A hook swings 90° under a clamped carton. Two levers carry it, each turned by its own air cylinder.

Datum is the lever's pivot, hook open. The pivot is an 8 mm pin with a lined bush, 10 mm outside and 10 mm long, in a fork 10.6 mm wide whose floor is 9.5 mm inboard. The cylinder's line is vertical, 25 mm outboard. Its 10 mm pin (bush 12 mm outside, 10 mm long) starts 25 mm above the pivot and moves down 50 mm, pushed with 295 N.

The hook is a 4 mm sheet on two M5 × 12 screws, 7 and 17 mm below the pivot. Shut, it must lie flat, its upper face 50 mm below the pivot and its tip 48 mm inboard. The carton's side is 25 mm inboard. Each lever carries 100 N at the tip. We make 120 a year.

All the action lies in one plane, so the lever is a flat bell crank, laser-cut from 10 mm S355 to suit the bushes. Both bush holes are then reamed in a jig.

The crank hole sits 25 mm out and 25 mm up. A 50 mm stroke takes it to 25 mm down, which is exactly 90°, and the cylinder keeps a 25 mm arm at both ends. Bosses of 9 mm radius clear the fork's floor by 0.5 mm and leave 3 mm of steel round the larger bush.

The hook's face is 50 mm from the pivot, on a leg 11 mm thick and 23 mm long. With the hook shut, the leg ends 2 mm short of the carton's side, so only the thin sheet goes underneath.

At the first screw hole the leg sees 100 × 41 / (5 × 11² / 6) = 41 MPa. The M5 threads run through its full 11 mm.

The model, in FreeCAD:

```python
"""Hook lever. Its leg stays outside the carton when the hook is under it."""

import math
import FreeCAD as App
import Part
from FreeCAD import Vector

X = Vector(1, 0, 0)
CRANK = 25
RAM_ROD = 10
PIVOT = 8
HOOK_DROP, LEVER_T, LEVER_BOSS, LEVER_ARM, LEVER_LEG, BUSH_WALL = 50, 10, 9, 11, 23, 1
HOOK_SCREWS = (-7, -17)

inner = HOOK_DROP - LEVER_ARM
pivot = Vector(0, 0, 0)
ram = Vector(-CRANK, CRANK, 0)

# The arm runs from the ram boss to the pivot boss; its outer side meets both circles
along = Vector(1, -1, 0).normalize()
outward = Vector(1, 1, 0).normalize()
reach = math.sqrt(LEVER_BOSS**2 - (LEVER_ARM / 2) ** 2)
arm_start = pivot - along * reach + outward * (LEVER_ARM / 2)
arm_end = ram + along * reach + outward * (LEVER_ARM / 2)

pivot_start = Vector(-LEVER_BOSS, 0, 0)
ram_end = ram - outward * LEVER_BOSS
corners = [
    ram_end,
    Vector(-HOOK_DROP, 0, 0),
    Vector(-HOOK_DROP, -LEVER_LEG, 0),
    Vector(-inner, -LEVER_LEG, 0),
    Vector(-inner, 0, 0),
    pivot_start,
]
edges = [Part.LineSegment(a, b).toShape() for a, b in zip(corners, corners[1:])]
edges += [
    Part.Arc(pivot_start, pivot + along * LEVER_BOSS, arm_start).toShape(),
    Part.LineSegment(arm_start, arm_end).toShape(),
    Part.Arc(arm_end, ram + Vector(0, LEVER_BOSS, 0), ram_end).toShape(),
]
lever = Part.Face(Part.Wire(edges)).extrude(Vector(0, 0, LEVER_T))

holes = [
    Part.makeCylinder(PIVOT / 2 + BUSH_WALL, LEVER_T, pivot),
    Part.makeCylinder(RAM_ROD / 2 + BUSH_WALL, LEVER_T, ram),
]
holes += [Part.makeCylinder(5 / 2, LEVER_ARM, Vector(-HOOK_DROP, y, LEVER_T / 2), X) for y in HOOK_SCREWS]
for hole in holes:
    lever = lever.cut(hole)

result = lever
Part.show(result)
```
